On our router a thin stainless tube, 150 mm outside with a 1.5 mm wall, has to stand upright on a flat aluminium plate in two places. In one of them it runs on down through a 151 mm hole in the plate. We want one part that joins tube to plate in both.

Each plate has four M4 threads on a 170 mm circle, 90° apart, the first at 60° from the plate's long axis. One plate has 9 mm of thread, the other is 10 mm thick and threaded through.

The tube carries dusty air and a flexible hose. The worse case is a hose pulling sideways with 50 N, 320 mm above the plate. The joint should not leak much and must come apart for cleaning. Wood dust, sometimes damp. Two per machine, 200 a year.

Tube and plate need a joint that is tight on one side and removable on the other: a flat ring, welded to the tube and screwed to the plate. It is laser cut from 3 mm stainless 304, the same metal as the tube, and passivated after welding.

The bore is 150.2 mm, so the tube slips in with 0.1 mm all round and the weld has no gap to fill.

Four 4.5 mm holes match the threads. On the 170 mm circle a 7 mm screw head stays 6.5 mm from the tube, enough for the weld and a key. The outside is 186 mm, which leaves 8 mm from each hole's centre to the rim.

Load is slight. The hose's 50 N x 320 mm is 16 N m. Even if a single screw took it across the 170 mm circle, it would see about 94 N. The ring is twice the tube's wall, so it stays flatter under the weld's heat than a ring as thin as the tube would.

CAD program (build123d, mm):

```python
"""Duct flange."""

import math
from typing import NamedTuple
from build123d import *

NZ = (0, 0, -1)
CLEARANCE = {3: 3.4, 4: 4.5, 5: 5.5, 6: 6.6, 8: 9, 10: 11, 12: 13.5}  # ISO 273
COUNTERBORE = {5: 10, 6: 11, 8: 14}
LEAD_IN = 0.5
DUCT_D = 150
DUCT_FLANGE_D = 186
DUCT_FLANGE_T = 3
DUCT_PCD = 170


class Holes(NamedTuple):
    """Like holes that start at points and run along way. sink is a counterbore's diameter and depth."""

    kind: str
    d: float
    points: list
    way: tuple
    depth: float
    blind: bool = False
    sink: tuple = (0, 0)
    pitch: float = 0

    @property
    def drilled(self):
        """The depth of a blind thread's core hole."""
        return self.depth + 3 * self.pitch

    @property
    def from_behind(self):
        return self._replace(points=[tuple(Vector(p) + Vector(self.way) * self.depth) for p in self.points], way=tuple(-c for c in self.way))


def clearance(size, points, way, depth, sunk=0):
    return Holes("drilled", CLEARANCE[size], points, way, depth, sink=(COUNTERBORE[size], sunk) if sunk else (0, 0))


def circle(pcd, z=0, start=45):
    return [(pcd / 2 * math.cos(math.radians(start + 90 * k)), pcd / 2 * math.sin(math.radians(start + 90 * k)), z) for k in range(4)]


STANDING = (Align.CENTER, Align.CENTER, Align.MIN)


def drill(table):
    """Cuts a table of holes into the part being built."""
    for holes in table.values():
        with Locations(*[Plane(p, z_dir=holes.way) for p in holes.points]):
            Cylinder(holes.d / 2, holes.depth, align=STANDING, mode=Mode.SUBTRACT)
            if holes.sink[1]:
                Cylinder(holes.sink[0] / 2, holes.sink[1], align=STANDING, mode=Mode.SUBTRACT)
            if holes.blind and holes.pitch:
                Cylinder((holes.d - holes.pitch) / 2, holes.drilled, align=STANDING, mode=Mode.SUBTRACT)
            if holes.kind in ("bored", "reamed"):
                Cone(holes.d / 2 + LEAD_IN, holes.d / 2, LEAD_IN, align=STANDING, mode=Mode.SUBTRACT)


DUCT_FLANGE_HOLES = {"tube": Holes("cut", DUCT_D + 0.2, [(0, 0, DUCT_FLANGE_T)], NZ, DUCT_FLANGE_T), "screws": clearance(4, circle(DUCT_PCD, DUCT_FLANGE_T, 60), NZ, DUCT_FLANGE_T)}

with BuildPart() as flange:
    Cylinder(DUCT_FLANGE_D / 2, DUCT_FLANGE_T, align=STANDING)
    drill(DUCT_FLANGE_HOLES)

result = flange.part
```
